An electric blade clutch hangs on a mower engine's crankshaft. Its coil housing rides on a bearing and would spin with the shaft unless something holds it.

Heights run down from the engine's mounting face.

- The engine stands on a flat steel plate whose underside is at 3 mm. The stop fixes there, 85 mm from the crankshaft's axis.
- The coil housing has a lug from 34 to 40 mm, with a slot 14.2 mm wide round the shaft and 8 mm deep toward it.
- The housing must float: no clamping, and free play toward the shaft.
- A pulley and belt reach 53 mm from the axis, and the coil housing's round body 73 mm, from 34 to 52 mm down.
- Load: the clutch brake's 8 N m, at every stop.
- Heat, vibration and belt dust.
- Painted, like the plate.
- 300 a year.

The brake's 8 N m at 85 mm is only 94 N, so fit matters more than strength. A flat tongue, laser-cut from 6 mm S355, stands with its width along the force.

The tongue is 13.7 mm wide in the 14.2 mm slot. Laser cutting can leave it 0.1 mm over width, and paint of 0.07 mm on each edge adds 0.14 mm: a 14 mm tongue would reach 14.24 mm and clamp the housing. At 13.7 mm, about 0.3 to 0.5 mm of play is left under the same paint and tolerance, which still keeps the knock at each stop small. Its 6 mm thickness leaves 2 mm of play toward the shaft, so the coil housing can follow its own bearing. The tip ends at 46 mm, 6 mm beyond the lug, and cannot slip out as the engine shakes.

Above the slot the tongue widens from 13.7 to 40 mm at the plate. This gives the weld length and stiffness against vibration, and the 5 mm radius at the neck avoids a sharp corner. At the neck 94 N acts 9 mm away, about 4.5 MPa. The tip's corners are rounded by 3 mm to help it into the slot.

CAD program (CadQuery, mm):

```python
"""Clutch stop. Hangs under the engine's plate, loose in the slot of the coil housing's lug, and takes the clutch's braking torque.

z = 0 is the engine's mounting face and z points up, so heights below it are negative. x runs round the shaft; the crankshaft's axis is at y = 85.
"""

import cadquery as cq

PLATE_T = 6
CLUTCH_FIELD_Z = (-52, -34)
CLUTCH_STOP_W = 13.7  # before paint; the slot is 14.2 wide, and the housing must float
BRIDGE_T = 3

tip, neck = CLUTCH_FIELD_Z[1] - 12, CLUTCH_FIELD_Z[1] + 6
half = [(CLUTCH_STOP_W / 2, tip), (CLUTCH_STOP_W / 2, neck), (20, -BRIDGE_T - 5), (20, -BRIDGE_T)]
stop = (
    cq.Workplane("XZ")
    .polyline(half + [(-x, z) for x, z in half[::-1]])
    .close()
    .extrude(PLATE_T / 2, both=True)
)
stop = stop.edges("|Y").filter(lambda e: abs(e.Center().z - neck) < 0.1).fillet(5)
stop = stop.edges("|Y and <Z").fillet(3)

result = stop
```
